- The middle piece of a light band across a mower's nose; it spreads LED light to the front and marks the centre.
- Datum: axis of its one 3.9 mm fixing screw; z = 0 at the shelf below the band.
- The hood's front surface is 36 mm ahead of the screw at z 0, leans back by 2° and curves at about 800 mm radius seen from above.
- The gap between the neighbouring light strips is 18.9 mm wide at z 0 and 54.9 mm at z 15, where the top shell begins.
- The screw clamps it between a post top at z 13 and a boss at z 15. A moulding stub up to 0.4 high may stand on the post, 4.5 mm ahead of the screw.
- LED boards stand behind it, from 14 mm either side of the centre outward. The light should look even.
- Sun, rain and knocks from twigs.
- One per mower, 40,000 a year.

Opal polycarbonate spreads the light of single LEDs and survives knocks, and moulding forms lens and fixing together. It must be a UV-stabilised grade, as plain polycarbonate yellows and turns brittle in the sun. The wall is 2.5 mm thick and follows the band's curve, set back 0.3 mm from the hood's surface. Its slanted sides leave 0.3 mm to each light strip.

The front carries a field sunk by 0.3 mm, with a groove about 1 mm wide down its middle, sunk by 0.6 mm. They mark the centre without a second part or print.

A flat ear runs back from the top edge to the screw. It is 1.7 mm thick, so it stays 0.3 mm below the top shell, and thickens to 2 mm round the screw, where it is clamped. At the top it doesn't stand between the LEDs and the front wall. A shallow pocket under the ear, 0.5 mm deep, clears the stub on the post, so the lens sits flat.

The model, in OpenSCAD:

```openscad
// Centre lens, drawn in its place on the mower: the screw's axis is at x = -428, y = 0, the shelf at z = 207, and the front faces -x.

$fn = 96;

SKIN_DRAFT = 2;
SEAM = 0.3;
SCREW_HOLE = 4.5;
BOSS_D = 8;
SHELF_Z = 207;
STRIP_TOP_Z = 222;
HOOD_PLAN = [[-468, 0, 800], [-456, 118, 28]];  // at SHELF_Z: the nose, x, y, radius, and the next corner
STRIP_SET_BACK = 0.3;
STRIP_WALL = 2.5;
GATE_PAD = 7;
FASCIA_GATE = 4.5;
LENS_HALF = [9, 27];  // half widths below and above: of the centre lens
LENS_FIELD = [4.5, 20];  // and of the sunk field in it
STRIP_SCREW = [-428, 0];
eps = 0.01;

nose = HOOD_PLAN[0];
nose_run = HOOD_PLAN[1] - nose;
nose_centre = nose[0] + nose[2] / cos(atan(nose_run[0] / nose_run[1]));

// The drafted nose of the hood, between two offsets from its skin.
module hood_wall(outer, inner, z0, z1) {
    function r(grow, z) = nose[2] + grow - (z - SHELF_Z) * tan(SKIN_DRAFT);
    translate([nose_centre, 0, 0])
        rotate([0, 0, 177])
            rotate_extrude(angle = 6, $fn = 2880)
                polygon([
                    [r(inner, z0), z0], [r(outer, z0), z0],
                    [r(outer, z1), z1], [r(inner, z1), z1]
                ]);
}

// The centre lens seen from the front: wider above than below.
module lens_room(halves) {
    flare = (halves[1] - halves[0]) / (STRIP_TOP_Z - SHELF_Z);
    low = halves[0] - 3 * flare;
    high = halves[1] + 3 * flare;
    translate([-500, 0, 0])
        rotate([90, 0, 90])
            linear_extrude(60)
                polygon([
                    [low, SHELF_Z - 3], [high, STRIP_TOP_Z + 3],
                    [-high, STRIP_TOP_Z + 3], [-low, SHELF_Z - 3]
                ]);
}

// The wall that the centre lens is cut from.
module light_band() {
    hood_wall(-STRIP_SET_BACK, -STRIP_SET_BACK - STRIP_WALL, SHELF_Z + 0.1, STRIP_TOP_Z - SEAM);
}

// A recess in the front of the lens.
module sunk(halves, depth) {
    intersection() {
        lens_room(halves);
        hood_wall(1, -STRIP_SET_BACK - depth, SHELF_Z - 1, STRIP_TOP_Z + 1);
    }
}

// A flat ear from the strip's top edge to its screw, with a pad for the gate.
module strip_ear() {
    difference() {
        union() {
            intersection() {
                translate([STRIP_SCREW[0], STRIP_SCREW[1], STRIP_TOP_Z - 2])
                    linear_extrude(2 - SEAM)
                        offset(r = 5) offset(delta = -5)
                            polygon([[-60, -7], [6, -6], [6, 6], [-60, 7]]);
                hood_wall(-STRIP_SET_BACK - 1, -60, SHELF_Z, STRIP_TOP_Z + 1);
            }
            translate([STRIP_SCREW[0], STRIP_SCREW[1], STRIP_TOP_Z - 1])
                cylinder(d = BOSS_D, h = 1);
            translate([STRIP_SCREW[0] - GATE_PAD, STRIP_SCREW[1], STRIP_TOP_Z - 1])
                cylinder(d = 3, h = 1);
        }
        translate([STRIP_SCREW[0], STRIP_SCREW[1], SHELF_Z])
            cylinder(d = SCREW_HOLE, h = STRIP_TOP_Z - SHELF_Z + eps);
    }
}

module lens() {
    difference() {
        union() {
            difference() {
                intersection() {
                    light_band();
                    lens_room(LENS_HALF);
                }
                sunk(LENS_FIELD, 0.3);
                sunk([0.4, 0.6], 0.6);
            }
            strip_ear();
        }
        // a pocket for the stub of the fascia's gate
        translate([STRIP_SCREW[0] - FASCIA_GATE, 0, STRIP_TOP_Z - 2 - eps])
            cylinder(r1 = 2.5 + (0.5 + eps) * tan(5), r2 = 2.5, h = 0.5 + eps);
    }
}

lens();
```
